One small lamp in the middle of a round circuit board marks the front of a toy quadcopter. It needs a cover that turns the bright point into an even glow, seen through a window at the toy's front. Take heights from the board's top face and distances from the lamp. The board is 0.8 mm thick and has two 1.1 mm holes, 5.05 mm either side of the lamp. The way to the window is open from 4.7 to 7.3 mm up, so the glow has to fill that height. Infrared receivers on the same board come within 6.2 mm of the lamp's axis, from 7.3 mm up. The cover carries no load but must stay on when the toy falls. 100,000 a year.

White PC scatters the light, and an injection mould parted at the rim needs no slides for this shape.

It is a half sphere of 5.6 mm radius on a 2 mm skirt, 7.6 mm high, so it fills the height that shows at the window. The round shape looks equally bright from different angles. Its curve also keeps about 2.5 mm from the receivers' bodies.

The wall is 1.1 mm throughout, which gives an even glow, and the skirt leans out by 1° so that it leaves the mould. Two pegs just under 1 mm thick drop into the board's holes and pass through it by 0.4 mm. They place the cover, and glue holds it.

The model, in OpenSCAD:

```openscad
// Diffuser.

$fn = 96;

DRAFT = 1;
BOARD_T = 0.8;
DIFFUSER_R = 5.6;
DIFFUSER_WALL = 1.1;
DIFFUSER_SKIRT = 2;
DIFFUSER_PEG = 1;
DIFFUSER_PEGS = [for (side = [1, -1]) [0, side * (DIFFUSER_R - DIFFUSER_WALL / 2)]];
eps = 0.01;

function lean(height, angle = DRAFT) = height * tan(angle);

// A round boss of diameter d at its free end, which points down.
module pin(d, start, end, angle = DRAFT) {
    translate([0, 0, end])
        cylinder(h = start - end, r1 = d / 2, r2 = d / 2 + lean(start - end, angle));
}

// A domed body on a drafted skirt, which starts at the height bottom.
module diffuser_body(inset, bottom = 0) {
    radius = DIFFUSER_R - inset;
    rotate_extrude()
        polygon(concat(
            [[0, bottom], [radius + lean(DIFFUSER_SKIRT - bottom), bottom]],
            [for (a = [0 : 360 / $fn : 90]) [radius * cos(a), DIFFUSER_SKIRT + radius * sin(a)]]
        ));
}

module diffuser() {
    difference() {
        diffuser_body(0);
        diffuser_body(DIFFUSER_WALL, -eps);
    }
    // The pegs run eps into the rim.
    for (p = DIFFUSER_PEGS)
        translate(p)
            pin(DIFFUSER_PEG - 0.1, eps, -BOARD_T - 0.4, 2);
}

diffuser();
```
